This is the base of a small electric gripper: it carries motor, gears and jaw guide, and bolts to a robot arm. Datum: middle of the underside, X along the motor, Z up, in mm.

- Arm: M4 threads with 7 H8 sleeve seats 1.6 deep, underneath at x ±18, and in both sides at x ±12.5, z 7.2.
- Motor: 25 across, axis y 0, z 25, from x -19.4 to 23, on a 3 mm plate behind it.
- Worm: 12 across, along X at y 7.5, z 55. Bearings 9 x 4 from x -24 and 14 x 5 from x 18.
- Upright shafts: at (0, 0), bearing 14 x 5 from z 43.7, gear 17.7 across; at (-12.3, -5.5), bearing 9 x 4 from z 45, wheel 16.2 across.
- Jaw guide on top at z 64, covers at x ±26, a 27.6 x 42 board at the front.

The jaws pass on 325 N and 13 N m. Width at most 36. Indoor use, 3,000 a year.

Four shafts in two directions have to keep their distances, so one solid piece holds all the lower and lengthwise bearings. The motor's room runs straight through from end to end, which suits a hollow extrusion: 6063, sawn to 52 mm, milled from six sides and anodised black.

The hollow is 26 x 30 mm with 8 mm corners. It gives the motor 0.5 mm a side and leaves 3 mm walls at a width of 32 mm. Its floor lies at z 12, so the arm's threads stay in solid metal below it.

The worm's bore is 12.5 mm, so the thread passes in from the rear. Its 14 mm bearing seat leaves 1.5 mm to the side face. The gear chamber is two overlapping circles, 18.6 and 17 mm, cut from the top down to z 49, with both lower bearing seats in its floor. At the front, a shallow pocket with four ledges carries the board.

CAD program (CadQuery, mm):

```python
"""Housing."""

import math
import cadquery as cq

LENGTH, WIDTH = 65, 32
HOUSING_H = 64
COVER_T = 6.5
HOUSING_L = LENGTH - 2 * COVER_T
LEAD_IN = 0.3  # chamfer at the mouth of every seat
PRESS = -0.02
PITCH = {2: 0.4, 2.5: 0.45, 3: 0.5, 4: 0.7, 10: 1}  # of the metric threads
SLEEVE_D, SLEEVE_DEPTH = 7, 1.6  # H8 seat of a 7 mm centring sleeve
SIDE_HOLES = [(-12.5, 7.2), (12.5, 7.2)]  # x, z: M4 from both sides
SIDE_THREAD = 10  # depth
BASE_HOLES = [(-18, 0), (18, 0)]  # x, y: M4 in the underside
BASE_THREAD = 8.5
COVER_SCREWS = [(-10, 2.4), (10, 2.4), (0, 61.6)]  # across, up
COVER_PEGS = [(0, 2.4), (-13.6, 56)]  # y, z
COVER_THREAD = 4.5
PEG_HOLE = 2.1
PEG_DEPTH = 2
MODULE = 0.5
WHEEL_TEETH = 30
SPUR_TEETH = 20
OUTPUT_TEETH = 34
WORM_D = 11
WORM_AT = (7.5, 55)  # y, z
MOTOR_AT = (0, 25)  # y, z
WHEEL_Y = WORM_AT[0] - (WORM_D + MODULE * WHEEL_TEETH) / 2
WHEEL_AT = (-math.sqrt((MODULE * (SPUR_TEETH + OUTPUT_TEETH) / 2) ** 2 - WHEEL_Y**2), WHEEL_Y)  # x, y
SMALL_BEARING, THRUST_BEARING, QUILL_BEARING = (4, 9, 4), (5, 14, 5), (7, 14, 5)  # 684, 605 and 687: bore, outside, width
SHAFT_Z = 45  # the wheel shaft's lower end
JOURNAL_L = SMALL_BEARING[2]
CHAMBER_Z = SHAFT_Z + JOURNAL_L  # the gear chamber's floor
QUILL_Z = 38.5
QUILL_SEAT_DEPTH = QUILL_BEARING[2] + 0.3  # of the lower seat: the worm passes over this bearing on its way in
MOTOR_ROOM, MOTOR_ROOM_H, MOTOR_ROOM_R = 26, 30, 8  # the profile's hollow
WORM_ROOM, WORM_ROOM_END = 12.5, -19
THRUST_ROOM = 14.8  # widens the motor plate's pocket over the thrust bearing
OUTPUT_ROOM, WHEEL_ROOM, QUILL_ROOM = 18.6, 17, 10
RELIEF_D, RELIEF_DEPTH = 7.5, 0.6  # under a 684, clear of its inner ring
HEAD_SCREWS = [(-23, -3.3), (16, -1.2), (23, -3.3)]
HEAD_THREAD = 8.5
HEAD_DOWELS = [(-23, -9), (18, -9)]
HEAD_DOWEL = (3, 10)
DOWEL_HOLE = 7
BOARD_ROOM = (28.4, 5, 48, 4)  # width, from, to, depth
BOARD_RELIEFS = [(BOARD_ROOM[0], 12, 41.5, 5.5), (12, *BOARD_ROOM[1:3], 4.5)]  # across and along: they leave four ledges
POCKET_R = 3.2
SMALL_THREAD = 4  # depth of the M2 threads for board and motor plate
PLATE_T, PLATE_W, PLATE_FROM, PLATE_TO, PLATE_EAR, PLATE_R, PLATE_PLAY = 3, 28, 7, 47, 6.5, 3, 0.4
PLATE_X = HOUSING_L / 2 - PLATE_T
PLATE_SCREWS = [(-10.5, 10.5), (10.5, 10.5), (-10.5, 43.5), (10.5, 45)]
PLATE_DOWELS = [(-6, 9.8), (5, 45)]
PLATE_DOWEL, PLATE_DOWEL_HOLE = (2.5, 6), 4.2
RELEASE_AT = (-WORM_AT[0], WORM_AT[1])  # the worm's axis, across and up as seen from the front
BOARD_SCREWS = [(-10, 8.8), (10, 44.2)]
FRONT = cq.Plane(origin=(-HOUSING_L / 2, 0, 0), xDir=(0, -1, 0), normal=(-1, 0, 0))
BOARD_FLOOR = cq.Plane(origin=(-HOUSING_L / 2 + BOARD_ROOM[3], 0, 0), xDir=(0, -1, 0), normal=(-1, 0, 0))
REAR = cq.Plane(origin=(HOUSING_L / 2, 0, 0), xDir=(0, 1, 0), normal=(1, 0, 0))
PLATE_FLOOR = cq.Plane(origin=(PLATE_X, 0, 0), xDir=(0, 1, 0), normal=(1, 0, 0))
TOP = cq.Plane(origin=(0, 0, HOUSING_H), xDir=(1, 0, 0), normal=(0, 0, 1))
CHAMBER_FLOOR = cq.Plane(origin=(0, 0, CHAMBER_Z), xDir=(1, 0, 0), normal=(0, 0, 1))
UNDER = cq.Plane(origin=(0, 0, 0), xDir=(1, 0, 0), normal=(0, 0, -1))


def turned(points):
    """A solid of revolution about Z from (diameter, z) corners."""
    return cq.Workplane("XZ").polyline([(d / 2, z) for d, z in points]).close().revolve(360, (0, 0, 0), (0, 1, 0))


def point_of(d):
    """Length of a carbide drill's point."""
    return d / 2 * math.tan(math.radians(20))


def tap_drill(d, depth):
    """Diameter and depth of the hole under a thread."""
    return d - PITCH[d], depth + 2 * PITCH[d]


def tapped(d, depth):
    """A blind tapped hole, down from z = 0."""
    core, deep = tap_drill(d, depth)
    return turned([(0, 0), (d, 0), (d, -depth), (core, -depth), (core, -deep), (0, -deep - point_of(core))])


def drilled(d, depth):
    return turned([(0, 0), (d, 0), (d, -depth), (0, -depth - point_of(d))])


def ream_drill(d, depth):
    """Diameter and depth of the hole that a reamer follows."""
    return round(d - 0.2, 1), depth + 0.6


def reamed(d, depth):
    """A blind dowel hole with its lead-in and the end of its pilot hole."""
    core, deep = ream_drill(d, depth)
    return turned([(0, 0), (d + 2 * LEAD_IN, 0), (d, -LEAD_IN), (d, -depth), (core, -depth), (core, -deep), (0, -deep - point_of(core))])


def seat(d, depth):
    """A flat-bottomed seat with its lead-in."""
    return turned([(0, 0), (d + 2 * LEAD_IN, 0), (d, -LEAD_IN), (d, -depth), (0, -depth)])


def placed(tool, plane, points):
    """Copies of a tool at points of a plane."""
    return cq.Workplane(plane).pushPoints(points).eachpoint(lambda at: tool.val().moved(at), useLocalCoordinates=True)


def pocket(plane, width, start, end, depth, r):
    """A rounded pocket, down from an end face."""
    return (
        cq.Workplane(plane)
        .center(0, (start + end) / 2)
        .rect(width, end - start)
        .extrude(-depth)
        .edges("|X")
        .fillet(r)
    )


def plate_corners(play=0):
    """The motor plate's outline: y, z and radius of each corner."""
    half, ear = PLATE_W / 2 + play, WORM_AT[0] - PLATE_EAR - play
    low, high, top = PLATE_FROM - play, PLATE_TO + play, WORM_AT[1] + PLATE_EAR + play
    r, crown = PLATE_R + play, PLATE_EAR - 0.5 + play
    return [(-half, low, r), (half, low, r), (half, top, crown), (ear, top, crown), (ear, high, PLATE_R - play), (-half, high, r)]


def plate_pocket(corners):
    solid = cq.Workplane(REAR).polyline([c[:2] for c in corners]).close().extrude(-PLATE_T)
    for y, z, r in corners:
        middle = (PLATE_X + PLATE_T / 2, y, z)
        solid = solid.edges(cq.selectors.NearestToPointSelector(middle)).fillet(r)
    return solid


motor_low = MOTOR_AT[1] - MOTOR_ROOM / 2
housing = (
    cq.Workplane("XY")
    .box(HOUSING_L, WIDTH, HOUSING_H, centered=(True, True, False))
    .cut(pocket(REAR, MOTOR_ROOM, motor_low, motor_low + MOTOR_ROOM_H, HOUSING_L, MOTOR_ROOM_R))
)

# Rear end: motor plate and the worm's bore
housing = (
    housing.cut(plate_pocket(plate_corners(PLATE_PLAY)))
    .cut(cq.Workplane(PLATE_FLOOR).center(*WORM_AT).circle(THRUST_ROOM / 2).extrude(PLATE_T))
    .cut(placed(seat(*THRUST_BEARING[1:]), PLATE_FLOOR, [WORM_AT]))
    .cut(placed(drilled(WORM_ROOM, PLATE_X - WORM_ROOM_END), PLATE_FLOOR, [WORM_AT]))
    .cut(placed(seat(SMALL_BEARING[1], HOUSING_L / 2), FRONT, [RELEASE_AT]))
    .cut(placed(tapped(2, SMALL_THREAD), PLATE_FLOOR, PLATE_SCREWS))
    .cut(placed(reamed(PLATE_DOWEL[0] + PRESS, PLATE_DOWEL_HOLE), PLATE_FLOOR, PLATE_DOWELS))
)

# Front end: the board lies on its corners
for width, start, end, depth in (BOARD_ROOM, *BOARD_RELIEFS):
    housing = housing.cut(pocket(FRONT, width, start, end, depth, POCKET_R))
housing = housing.cut(placed(tapped(2, SMALL_THREAD), BOARD_FLOOR, BOARD_SCREWS))
for plane, side in ((FRONT, -1), (REAR, 1)):
    housing = housing.cut(placed(tapped(2, COVER_THREAD), plane, COVER_SCREWS)).cut(
        placed(drilled(PEG_HOLE, PEG_DEPTH), plane, [(side * y, z) for y, z in COVER_PEGS])
    )

# Top: gear chamber and the lower bearings
housing = (
    housing.cut(cq.Workplane(TOP).circle(OUTPUT_ROOM / 2).extrude(CHAMBER_Z - HOUSING_H))
    .cut(cq.Workplane(TOP).center(*WHEEL_AT).circle(WHEEL_ROOM / 2).extrude(CHAMBER_Z - HOUSING_H))
    .cut(placed(seat(QUILL_BEARING[1], QUILL_SEAT_DEPTH), CHAMBER_FLOOR, [(0, 0)]))
    .cut(cq.Workplane(CHAMBER_FLOOR).circle(QUILL_ROOM / 2).extrude(QUILL_Z - CHAMBER_Z))
    .cut(placed(seat(SMALL_BEARING[1], JOURNAL_L), CHAMBER_FLOOR, [WHEEL_AT]))
    .cut(cq.Workplane(CHAMBER_FLOOR).center(*WHEEL_AT).circle(RELIEF_D / 2).extrude(-JOURNAL_L - RELIEF_DEPTH))
    .cut(placed(tapped(3, HEAD_THREAD), TOP, HEAD_SCREWS))
    .cut(placed(reamed(HEAD_DOWEL[0] + PRESS, DOWEL_HOLE), TOP, HEAD_DOWELS))
)

# Mounting threads with seats for centring sleeves
for side in (-1, 1):
    plane = cq.Plane(origin=(0, side * WIDTH / 2, 0), xDir=(-side, 0, 0), normal=(0, side, 0))
    points = [(-side * x, z) for x, z in SIDE_HOLES]
    housing = housing.cut(placed(seat(SLEEVE_D, SLEEVE_DEPTH), plane, points)).cut(
        cq.Workplane(plane).pushPoints(points).circle(2).extrude(-SIDE_THREAD)
    )
housing = (
    housing.cut(cq.Workplane("XZ").pushPoints(SIDE_HOLES).circle((4 - PITCH[4]) / 2).extrude(WIDTH / 2, both=True))
    .cut(placed(seat(SLEEVE_D, SLEEVE_DEPTH), UNDER, BASE_HOLES))
    .cut(placed(tapped(4, BASE_THREAD), UNDER, BASE_HOLES))
)

result = housing
```
